A toy aircraft's circuit board needs a 2.4 GHz receiving antenna that adds almost nothing to cost or mass.

- It is soldered in a plated hole of 0.7 mm in a board 0.8 mm thick.
- Datum is the board's top at that hole. A foam roof lies 7.1 mm above.
- Forward of the hole there is 32 mm before the foam wall. Other wires and plugs lie on the board to either side. Straight forward of the hole, at 23.3 mm, the cell's positive pin comes up through the board to its solder joint, with the negative pin 2 mm to its right. The positive pin is live whenever the cell is plugged in.
- The board has a full ground plane, which spoils reception if the antenna lies close to it.
- The handset must be heard at 25 m outdoors.
- It must keep its shape through assembly and hard landings.

Yearly quantity: 100,000.

A quarter wave at 2.4 GHz is 300 / 2.4 / 4 = 31 mm, too tall to stand upright under a roof at 7.1. The wire therefore rises 6 mm and turns forward for 25 mm. With the corner rounded to 1.5, the length above the board is 30.4 mm.

Six millimetres takes the long run as far from the ground plane as the roof sensibly allows, with 0.65 left above the wire's sleeve.

Hard phosphor bronze wire solders directly. It conducts less well than copper, but over so short a length that costs little. At 0.5 diameter it carries its own weight and passes easily through the 0.7 hole. It does not withstand handling, though: it yields at about 500 MPa, so 500 x π x 0.5³ / 32 / 25 = 0.25 N at the tip bends it for good. Once the plugs are in, the fitter must set the long run back to 6 mm above the board. The tail reaches 0.5 below the board for the solder joint. One cut and one bend make the wire, so it needs only a simple bending fixture, which bends it a little past square because hard wire springs back.

The wire reaches 25 forward and the cell's positive pin stands at 23.3, so a bare wire, if bent down, could touch the pin and short the cell or ruin the receiver. A heat-shrink sleeve with a wall of 0.2 therefore covers the long run, pushed up to the bend. It is 25 long once shrunk: this reaches 1.5 past the tip and leaves 0.65 under the roof. Shrinking shortens the sleeve too, so it is cut longer to suit. The model draws wire and sleeve as one solid.

A hard landing could bend a copper wire too. With its sleeve the long run weighs 0.055 g, or 0.00054 N. Spread along it, 70 x π x 0.5³ / 32 / 12.5 = 0.07 N bends soft copper for good, which is some 130 times that weight; a fall of 1.5 m stopped within 10 mm gives 150 times. Hence the hard phosphor bronze, which at its yield of about 500 MPa bears some 900 times. A drop test must still confirm it.
 Range depends on the whole craft and is still to be tested.

The model, in build123d:

```python
"""Antenna. A quarter wave at 2.4 GHz; its origin lies on the board's top."""

from build123d import *

BOARD_T = 0.8
ANTENNA_D = 0.5  # hard phosphor bronze wire
ANTENNA_UP = 6
ANTENNA_L = 25
ANTENNA_R = 1.5
ANTENNA_TAIL = BOARD_T + 0.5
SLEEVE_T = 0.2
SLEEVE_L = 25  # once shrunk: from the bend to past the tip


def level(z):
    return Plane.XY.offset(z)


with BuildPart() as antenna:
    with BuildLine(Plane.XZ):
        FilletPolyline((0, -ANTENNA_TAIL), (0, ANTENNA_UP), (ANTENNA_L, ANTENNA_UP), radius=ANTENNA_R)
    with BuildSketch(level(-ANTENNA_TAIL)):
        Circle(ANTENNA_D / 2)
    sweep()
    # Heat-shrink sleeve, drawn as one with the wire; it keeps the wire off the cell's positive pin
    with Locations(Location((ANTENNA_R, 0, ANTENNA_UP), (0, 90, 0))):
        Cylinder(ANTENNA_D / 2 + SLEEVE_T, SLEEVE_L, align=(Align.CENTER, Align.CENTER, Align.MIN))
    with Locations(Location((ANTENNA_L, 0, ANTENNA_UP), (0, 90, 0))):  # its open end, past the tip
        Cylinder(ANTENNA_D / 2, SLEEVE_L, align=(Align.CENTER, Align.CENTER, Align.MIN), mode=Mode.SUBTRACT)

result = antenna.part
```
